Design the fitting that joins a removable needle to the front of a glass syringe barrel, 2,000 a year.

Datum is the barrel's flat front face. Behind it the glass is ground true to the bore at 7.5 mm diameter for 3.85 mm, then grows to 7.7 mm. On the face sits a soft sealing ferrule, 2.44 mm in diameter and 2.5 mm long when squeezed; it has to be enclosed all round and in line with the bore. A collar of 2.4 mm diameter follows it and presses it. The needle nut has an M5 x 0.5 thread and pulls with about 100 N; when tight, its rear end is 1.5 mm in front of the datum and must not touch anything. The syringe holds 68.9 bar, which adds 32 N. It is washed in acetone, ethanol and water, and used up to 80 °C. No joint material may reach the sample.

Glass cannot carry a fine thread, so a steel fitting goes over its outside. It is turned in 303, with socket and ferrule bore cut in one chucking to keep them in line, then polished.

The socket is 7.54 mm on the 7.5 mm glass, which centres it within 0.02 mm and leaves a film for glue. Its 3.8 mm length gives 89 mm² of joint; 132 N then shears the glue at 1.5 MPa. The glue lies outside the ferrule, away from the sample.

The 2.45 mm bore is 3.7 mm long. It surrounds the whole ferrule and 1.2 mm of the collar, so the soft material meets only narrow gaps.

The nose carries 1.8 mm of M5 x 0.5 thread, with a 0.9 mm relief behind it where the tool runs out. The shoulder lies 1 mm in front of the glass face, 0.5 mm short of the tightened nut.

CAD program (FreeCAD, mm):

```python
"""Hub. z = 0 is its shoulder; the barrel's front face lies at z = 1, and the barrel runs on toward +z."""

import FreeCAD as App
import Part
from FreeCAD import Vector

HUB_D = 8.6
HUB_L = 4.8
HUB_WALL = 1
HUB_NOSE = 2.7
HUB_BORE = 2.45
HUB_SOCKET = 7.54
NUT_THREAD, RELIEF = 5, 0.9
# half section as (r, z)
section = [(HUB_BORE / 2, -HUB_NOSE), (NUT_THREAD / 2 - 0.3, -HUB_NOSE), (NUT_THREAD / 2, 0.3 - HUB_NOSE), (NUT_THREAD / 2, -RELIEF), (2.15, -RELIEF), (2.15, 0),
           (HUB_D / 2 - 0.3, 0), (HUB_D / 2, 0.3), (HUB_D / 2, HUB_L), (HUB_SOCKET / 2, HUB_L), (HUB_SOCKET / 2, HUB_WALL), (HUB_BORE / 2, HUB_WALL)]

profile = Part.makePolygon([Vector(r, 0, z) for r, z in section + section[:1]])
part = Part.Face(profile).revolve(Vector(0, 0, 0), Vector(0, 0, 1), 360)

result = part
Part.show(result)
```
